This piece takes the torque from a wrist joint's reducer to the next link, and a seal runs on it. Datum: the reducer's output face, z = 0, with z toward the next link.

- Reducer output: Ø53.96, twelve M3 threads on Ø40, for M3 × 8 screws of class 12.9. Its fixed case, Ø64, begins at z = -3.
- Next link: socket bore 74, from z = -1.5 to 7.5, outside Ø82. Eight countersunk M3 × 10 come in radially at z = 3, the first at 22.5°. A notch for a Ø3 pin lies at 0°, z = 1.
- Joint housing: bore 81, from z = -2 inward. A lip seal sits in it at z = -4 to -7 and needs a hard running face of Ø73.
- Cable tube: end Ø14.34, 7 long, bonded in.

Peak torque is 54 N m, speed 240°/s. Outside there is dust and splash. Make 450 a year.

All the interfaces but the screws are round and must run true to each other, so this is a turned part. I use 6061-T6 and hard anodise it, which gives the seal's lip its running face. A 50 µm coat grows 25 µm on each face and would tighten an M3 thread by 0.1 mm, so the threads and the pin's hole are plugged for it. All other sizes hold after coating.

A recess Ø54 and 2 deep centres the flange on the reducer. The disc is 7 mm thick: 3.5 mm of counterbore hides the M3 heads and 3.5 mm is clamped. Twelve screws at about 3.4 kN hold 12 × 3,400 × 0.15 × 0.020 = 122 N m by friction, against 54.

The spigot is Ø73.9, with eight radial M3 threads and a press hole for the index pin. A Ø80 collar, 2 mm thick, is the next link's stop and covers the seal. Behind it the Ø73 skirt reaches to z = -7 over the whole seal; its inside is Ø66, 1 mm clear of the reducer's fixed case.

The part in FreeCAD (millimetres):

```python
"""Small output flange. Here the reducer's output face lies at z = -64, and the next link lies toward -z."""

import math
import FreeCAD as App
import Part
from FreeCAD import Vector

PITCH = {2: 0.4, 2.5: 0.45, 3: 0.5, 4: 0.7, 5: 0.8, 6: 1, 8: 1.25, 10: 1.5, 12: 1.75, 16: 1.5, 20: 1.5, 22: 1.5, 23: 1, 30: 0.75}
TAP_DRILL = {2: 1.6, 2.5: 2.05, 3: 2.5, 4: 3.3, 5: 4.2, 6: 5, 8: 6.8, 10: 8.5, 12: 10.2, 20: 18.5}
CLEAR = {2: 2.4, 2.5: 2.9, 3: 3.4, 4: 4.5, 5: 5.5, 6: 6.6, 8: 9}
COUNTERBORE = {2.5: 5, 3: 6, 4: 7.5, 5: 9.5, 6: 11}
SINK = 0.2  # countersunk heads lie this far under a round face
WIDE_FIT = 0.1
PRESS = 0.02
LEAD_IN = 0.5
INDEX_D, INDEX_AT, INDEX_HOLE = 3, 2.5, 5  # the pin that clocks the next link on the spigot
SEAM_GAP = 0.5  # between the next link and the joint housing that turns beside it
SEAM_SEAT, SEAM_BORE, SEAM_WIDTH, SEAM_N, SEAM_M, SEAM_SCREW = 82, 74, 9, 8, 3, 10
SEAL_HIGH, SEAL_WIDE = 4, 3  # springless lip seal in the housing's mouth; it runs greased on the flange's hard anodised skirt
SKIRT = 5
PILOT = 2
TUBE_STEP = 0.6  # the cable tube's turned ends

OUT, TUBE = 62, 15
GEAR_FLANGE, GEAR_N, GEAR_M, GEAR_BODY = 80, 12, 3, 64
GEAR_OUTPUT, GEAR_OUT_CIRCLE, GEAR_OUT_GRIP = 54, 40, 3.5

seal_seat = GEAR_FLANGE + 1
skirt = seal_seat - 2 * SEAL_HIGH
seal_z = -OUT + SKIRT - SEAL_WIDE
spigot_z = -OUT - SEAM_GAP  # where the next link's socket begins
output_z = -OUT - PILOT
face_z = -OUT - SEAM_WIDTH  # the output flange's outer face

ALONG_X = App.Rotation(Vector(0, 1, 0), 90)
FLIP = App.Rotation(Vector(1, 0, 0), 180)


def polar(r, angle):
    return r * math.cos(math.radians(angle)), r * math.sin(math.radians(angle))


def bolt_circle(d, n, z, start=0, down=False):
    """Places on a circle at height z; their z looks out of the face."""
    turn = FLIP if down else App.Rotation()
    return [App.Placement(Vector(*polar(d / 2, start + 360 * k / n), z), turn) for k in range(n)]


def radial(d, n, z, start=None):
    """Places round a drum; their z looks outward."""
    first = 180 / n if start is None else start
    angles = [first + 360 * k / n for k in range(n)]
    return [App.Placement(Vector(*polar(d / 2, a), z), App.Rotation(Vector(0, 0, 1), a) * ALONG_X) for a in angles]


def chamfered(points):
    """(diameter, z) corners of a turned outline; a third number chamfers that corner."""
    out = []
    for k, (d, z, *size) in enumerate(points):
        if not size:
            out.append((d, z))
            continue
        for other in (points[k - 1], points[(k + 1) % len(points)]):
            dr, dz = (other[0] - d) / 2, other[1] - z
            share = size[0] / math.hypot(dr, dz)
            out.append((d + 2 * dr * share, z + dz * share))
    return out


def section(points):
    """Half section for a revolve about z."""
    corners = [Vector(d / 2, 0, z) for d, z in chamfered(points)]
    return Part.Face(Part.makePolygon(corners + corners[:1]))


def drill(part, places, d, depth):
    hole = Part.makeCylinder(d / 2, depth + SINK, Vector(0, 0, -depth))
    return part.cut([hole.transformed(at.toMatrix()) for at in places])


def tap(part, places, m, depth):
    """Blind thread, drilled three pitches deeper."""
    part = drill(part, places, m, depth)
    return drill(part, places, TAP_DRILL[m], depth + 3 * PITCH[m])


def counterbore(part, places, m, depth, grip):
    part = drill(part, places, COUNTERBORE[m], depth - grip)
    return drill(part, places, CLEAR[m], depth)


spigot = SEAM_BORE - WIDE_FIT
spigot_thread = SEAM_SCREW + SINK - (SEAM_SEAT - SEAM_BORE) / 2 + 1.5 * PITCH[SEAM_M] + 0.5

# Output flange, from the bore's outer end round the outside to its inner end.
collar_z, top = seal_z - 0.5, -OUT + SKIRT
flange_outline = [
    (TUBE - TUBE_STEP, face_z, 0.3), (spigot, face_z, LEAD_IN), (spigot, spigot_z), (GEAR_FLANGE, spigot_z), (GEAR_FLANGE, collar_z, 0.3), (skirt, collar_z),
    (skirt, top, 0.8), (GEAR_BODY + 2, top), (GEAR_BODY + 2, -OUT), (GEAR_OUTPUT, -OUT, 0.3), (GEAR_OUTPUT, output_z), (TUBE - TUBE_STEP, output_z)]

output_holes = bolt_circle(GEAR_OUT_CIRCLE, GEAR_N, face_z, down=True)
seam_z = spigot_z - SEAM_WIDTH / 2
spigot_holes = radial(spigot, SEAM_N, seam_z)
# Where the index pin stands out of a spigot, next to its shoulder.
spigot_pin = radial(spigot, 1, spigot_z - INDEX_AT, 0)

part = section(flange_outline).revolve(Vector(0, 0, 0), Vector(0, 0, 1), 360)
part = counterbore(part, output_holes, GEAR_M, output_z - face_z, GEAR_OUT_GRIP)
part = tap(part, spigot_holes, SEAM_M, spigot_thread)
part = drill(part, spigot_pin, INDEX_D - PRESS, INDEX_HOLE)

result = part
Part.show(result)
```
